Two of these blades make one rotor of a heavy spraying drone, turning anticlockwise seen from above. Together they should lift 250 N at 1,530 rpm for 16 N m of torque, and 520 N at 2,200 rpm for no more than 37 N m. Each blade swings on a 13.9 mm steel sleeve, 52 mm from the rotor axis, between hub plates 15 mm apart; a friction washer above and below takes 1 mm each.

For packing it is laid 90° to either side, and should stop against the hub's central block, whose flat face is 21 mm inboard of the pivot. The next rotor's axis is 1,580 mm away. It works in sun, rain and pesticide, up to 40 °C. We need 2,400 of this hand a year.

Hover power falls as the rotor grows, so I use most of the room: a tip radius of 711 mm. At 2,400 a year a mould pays, and glass-filled nylon takes the weather. Pitch falls from 19° near the root to 8° at the tip, and the chord is greatest, 101 mm, at 252 mm from the axis.

At about 0.25 kg, centred some 0.32 m out, the blade pulls 0.25 × 0.32 × 230² = 4.2 kN at full speed. So the eye has no step: its 5.4 mm web runs on as the root, and its rim ramps down into it at 10°. The eye is 13 mm thick but cored, and no section of the blade is over 6.6 mm, so it moulds without voids. The neck is 42 mm wide, so its sides meet the block at 90° either way.

Sections are full at the nose and stay thick far out, against flutter. I estimate that at 2,400 rpm when warm and wet, a thin margin, so blades must be whirl-tested.

CAD program (CadQuery, mm):

```python
"""Anticlockwise blade."""

import math
import cadquery as cq


def sin(degrees):
    return math.sin(math.radians(degrees))


def cos(degrees):
    return math.cos(math.radians(degrees))


def tan(degrees):
    return math.tan(math.radians(degrees))


PROP_R, PIVOT_R, EYE_R, EYE_END, EYE_T, SLEEVE_OD = 711, 52, 20, 46, 13, 14
EYE_WALL, EYE_WEB, RAMP_X, RAMP_ANGLE = 3.5, 5.4, 19, 10  # the eye's web runs on as the blade's root, and its rim ramps down into it: 4.3 kN and at most 28 MPa in the root at full thrust
HUB_BLOCK = 31
BLADE_CAMBER = 0.065  # of the chord
BLADE_ROWS = [  # station, leading edge, chord, pitch, thickness, height
    (32, 20, 40, 0, 4.8, 0), (45, 23, 47, 1, 6.3, -0.3), (74, 30, 72, 13, 6.4, 0), (124, 36, 100, 19, 6.6, 2), (200, 37, 101, 17, 6.5, 6),
    (330, 36, 82, 14, 6.4, 8), (470, 31, 60, 12, 6.4, 7), (580, 20, 43, 10, 5.4, 3), (630, 10, 32, 9, 4, -3), (PROP_R - PIVOT_R, 1, 22, 8, 2.6, -8)]
BLADE_SECTIONS, BLADE_SHANK, BLADE_EDGE = 50, 70, 1


def outline(points, z=0):
    """A closed wire through points (u, v) or (u, v, corner radius)."""
    corners = []
    for a, b, c in zip(points[-1:] + points, points, points[1:] + points[:1]):
        here, radius = cq.Vector(*b[:2]), b[2] if len(b) > 2 else 0
        back, ahead = ((cq.Vector(*p[:2]) - here).normalized() for p in (a, c))
        half = math.degrees(back.getAngle(ahead)) / 2
        corners.append([here + back * (radius / tan(half)), here + (back + ahead).normalized() * (radius / sin(half) - radius), here + ahead * (radius / tan(half))] if radius else [here])
    start = corners[0][-1]
    wire = cq.Workplane("XY", origin=(0, 0, z)).moveTo(start.x, start.y)
    for corner in corners[1:] + corners[:1]:
        if len(corner) == 3:
            first, middle, last = ((p.x, p.y) for p in corner)
            wire = wire.lineTo(*first).threePointArc(middle, last)
        else:
            wire = wire.lineTo(corner[0].x, corner[0].y)
    return wire.close()


def resampled(rows, count):
    """Rows at even stations, on curves that pass through the given ones and don't overshoot them."""
    rates = [[(v - u) / (b[0] - a[0]) for u, v in zip(a, b)] for a, b in zip(rows, rows[1:])]
    slopes = [rates[0], *([2 * p * q / (p + q) if p * q > 0 else 0 for p, q in zip(a, b)] for a, b in zip(rates, rates[1:])), rates[-1]]
    even = []
    for n in range(count):
        station = rows[0][0] + (rows[-1][0] - rows[0][0]) * n / (count - 1)
        k = max(k for k in range(len(rates)) if rows[k][0] <= station)
        span = rows[k + 1][0] - rows[k][0]
        t = (station - rows[k][0]) / span
        even.append([(1 - t) ** 2 * ((1 + 2 * t) * a + t * span * p) + t * t * ((3 - 2 * t) * b + (t - 1) * span * q) for a, b, p, q in zip(rows[k], rows[k + 1], slopes[k], slopes[k + 1])])
    return even


def airfoil(row, hand, along, side):
    """The point of a blade section at a share of its chord: on its upper face (side 1), its camber line (0) or its lower face (-1)."""
    station, leading, chord, pitch, thick, height = row
    blunt = math.exp(-(station / BLADE_SHANK) ** 4)  # a flat bar at the root turns into the aerofoil
    bar, foil = math.sqrt(1 - (2 * along - 1) ** 6), 1.2 * math.sqrt(along / (along + 0.1)) * (1 - along ** 4) ** 5
    edge = BLADE_EDGE / 2 * math.sqrt(along)
    half = edge + (thick / 2 - edge) * (blunt * bar + (1 - blunt) * foil)
    y = leading - along * chord * cos(pitch)
    return cq.Vector(station, hand * y, height + y * tan(pitch) + 4 * BLADE_CAMBER * (1 - blunt) * chord * along * (1 - along) + side * half)


def blade_wing(hand):
    """One skin from the trailing edge round the nose and back, closed by the edge's land, the root and the tip."""
    turns = [((1 - cos(a)) / 2, math.copysign(1, a)) for a in range(-180, 181, 15)]
    skin = cq.Face.makeSplineApprox([[airfoil(row, hand, *turn) for turn in turns] for row in resampled(BLADE_ROWS, BLADE_SECTIONS)], tol=0.02, minDeg=3, maxDeg=3)
    edges = sorted(skin.Edges(), key=lambda e: e.Length())
    ends, lower = edges[:2], min(edges[2:], key=lambda e: e.startPoint().z)
    land = cq.Face.makeRuledSurface(lower, lower.translate(cq.Vector(0, 0, BLADE_EDGE)))  # the trailing edge is upright and equally thick all along
    caps = [cq.Face.makeFromWires(cq.Wire.assembleEdges([end, cq.Edge.makeLine(end.endPoint(), end.startPoint())])) for end in ends]
    return cq.Solid.makeSolid(cq.Shell.makeShell([skin, land, *caps]))


def make_blade(hand):
    """About its pivot, pointing along x. The neck stops on the hub's block at both ends of the fold."""
    neck, inner, far = PIVOT_R - HUB_BLOCK, EYE_R - EYE_WALL, EYE_END + 1

    def mirrored(half):
        return half + [(p[0], -p[1], *p[2:]) for p in reversed(half)]

    web = outline(mirrored([(-inner, -inner, inner - 2), (12, -inner), (RAMP_X, EYE_WALL - neck), (far, EYE_WALL - neck)]), EYE_WEB / 2)
    boss = cq.Workplane("XY", origin=(0, 0, EYE_WEB / 2)).circle(SLEEVE_OD / 2 + EYE_WALL).extrude(EYE_T / 2, taper=2)
    groove = web.extrude(EYE_T / 2, taper=-2).cut(boss)

    eye = outline(mirrored([(-EYE_R, -EYE_R, EYE_R - 2), (12, -EYE_R, 10), (RAMP_X, -neck), (EYE_END, -neck, 8)])).extrude(EYE_T / 2, taper=1)
    ramps = mirrored([(-far, EYE_T / 2), (RAMP_X, EYE_T / 2), (far, EYE_T / 2 - (far - RAMP_X) * tan(RAMP_ANGLE))])
    return (
        eye.union(eye.mirror("XY"))
        .intersect(cq.Workplane("XZ").polyline(ramps).close().extrude(far, both=True))
        .cut(groove)
        .cut(groove.mirror("XY"))
        .union(cq.Workplane(obj=blade_wing(hand)))
        .cut(cq.Workplane("XY").circle(SLEEVE_OD / 2 + 0.05).extrude(EYE_T, both=True))
    )


result = make_blade(1)
```
